An inner mast rail needs a track on its outboard face for two rollers fixed near the top of the outer mast. Please design that track: one per rail, 200 a year.

Heights are from the rail's foot roller axis. The foot roller is 109.5 mm in diameter and turns on the same side of the rail, so the track must start above it. It ends with the rail, at 2,200 mm. The rail's rear flange is 15 mm thick, and the track's front must lie 18 mm ahead of that flange's rear face. The rollers' treads run from 0.5 to 23.5 mm out from the rail's face. The outer mast's web stands at 33 mm.

The upper roller presses back with 12.4 kN at full lift. The joint with the rail must not disturb the running surface.

The roller bends the track off the rail, so the joint matters more than the strip. I use S355 flat bar, 28 × 15 mm. The 28 mm carries the tread's full width and leaves 5 mm to the outer web.

The load acts about 12 mm from the rail: 12.4 kN × 12 mm = 149 N·m. If some 36 mm of length shares it, the root sees about 110 MPa. That counts only if the whole thickness is joined. So one long edge is bevelled at 45° from both sides, leaving a 2 mm root face, and is welded right through. The front bead is then dressed flush for the rollers.

The bar lies almost in line with the rail's flange, which backs it up. Behind, the rail stands 3 mm proud, a ledge for a capping fillet.

It starts 65 mm above the datum, 10 mm clear of the foot roller, and is 2,135 mm long.

The part in FreeCAD (millimetres):

```python
"""Rail wing. x runs up the rail from the wing's lower end, 65 mm above the foot roller's axis; y runs out from the rail's face. INNER_Z and WING_Z are heights in the truck, where that axis lies at 385. A double-bevel butt weld, right through and for the whole length, fills both grooves. In front, where the rollers run, it is dressed flush; behind, a fillet caps it."""

import FreeCAD as App
import Part
from FreeCAD import Vector

INNER_Z = (325, 2585)
WING_W, WING_T, WING_Z = 28, 15, 450  # the inner rail's rear flange carried on into the outer rail: a rolled J section, here welded up
WING_ROOT = 2

bevel = (WING_T - WING_ROOT) / 2
profile = Part.makePolygon([
    Vector(0, 0, -WING_ROOT / 2),
    Vector(0, bevel, -WING_T / 2),
    Vector(0, WING_W, -WING_T / 2),
    Vector(0, WING_W, WING_T / 2),
    Vector(0, bevel, WING_T / 2),
    Vector(0, 0, WING_ROOT / 2),
    Vector(0, 0, -WING_ROOT / 2),
])
wing = Part.Face(profile).extrude(Vector(INNER_Z[1] - WING_Z, 0, 0))

result = wing
Part.show(result)
```
